The plate that joins a grab's frame to its slewing ring, 80 a year, out in the rain.

Datum: the rotator axis. Below, two frame sides stand with their outer faces at y = ±360 and end at x = ±318; tie webs support the plate at y = ±162 to 192. Above, a ring seat, 520 to 624 mm across, is welded on, with a 200 mm centre ring inside it. Water collects between the two.

Twenty-four M16 screws come up on a 584 mm circle. Their heads, 24 mm across and 16 mm high, bear on the ring seat itself. Another 24, on a 476 mm circle in the part that slews, must be reachable from below.

A distributor block's 90 mm neck passes up the middle, and the block hangs on two M12 screws at (−52, ±54) that reach in 15 mm. A sideways sweep brings 80 kN and 98 kNm.

Everything here is a hole in a flat plate, so it is cut from S355 and only the two M12 holes are tapped. At 20 mm thick it hides the 16 mm screw heads completely and gives the M12 screws their 15 mm of thread.

The tilting moment puts at most 4 × 98 / (24 × 0.584) = 28 kN on one ring screw. The heads pass through 26 mm holes and bear on the ring seat, so this plate is not clamped in the screwed joint.

The inner screws need only one 32 mm hole, at 238 mm radius: slewing the head brings each of them over it. It stays inside the seat's bore. Four 20 mm drains at 160 mm radius empty the space between the rings.

The plate measures 640 × 736 mm. That is 8 mm past each side, for a fillet weld from below. The middle hole is 92 mm, 1 mm clear of the neck.

The model, in CadQuery:

```python
"""Frame top."""

import math
import cadquery as cq

TOP_L, TOP_W, TOP_T = 640, 736, 20
OUTER_CIRCLE = 584
INNER_CIRCLE = 476
RING_SCREWS = 24
SPINDLE_FOOT_D = 90
MOUNT_AT = (-52, 54)


def sin(degrees):
    return math.sin(math.radians(degrees))


def cos(degrees):
    return math.cos(math.radians(degrees))


def polar(r, degrees):
    return (r * cos(degrees), r * sin(degrees))


OUTER_SCREWS = [polar(OUTER_CIRCLE / 2, k * 360 / RING_SCREWS) for k in range(RING_SCREWS)]
BLOCK_HOLES = [(MOUNT_AT[0], side * MOUNT_AT[1]) for side in (-1, 1)]
HEAD_HOLE_D, DRAIN_D, DRAIN_AT = 26, 20, 160
ACCESS_D, ACCESS_AT = 32, (0, INNER_CIRCLE / 2)  # slewing brings each screw of the inner race over it

plate = (
    cq.Workplane("XY")
    .rect(TOP_L, TOP_W)
    .extrude(TOP_T)
    .edges("|Z")
    .fillet(5)
)

holes = (
    cq.Workplane("XY")
    .circle(SPINDLE_FOOT_D / 2 + 1)
    .pushPoints(OUTER_SCREWS)  # the ring screws' heads sink into these
    .circle(HEAD_HOLE_D / 2)
    .extrude(TOP_T)
    .pushPoints(BLOCK_HOLES)
    .circle(12 / 2)
    .extrude(TOP_T)
    .pushPoints([ACCESS_AT])
    .circle(ACCESS_D / 2)
    .extrude(TOP_T)
    .polarArray(DRAIN_AT, 45, 360, 4)  # drains
    .circle(DRAIN_D / 2)
    .extrude(TOP_T)
)

result = plate.cut(holes)
```
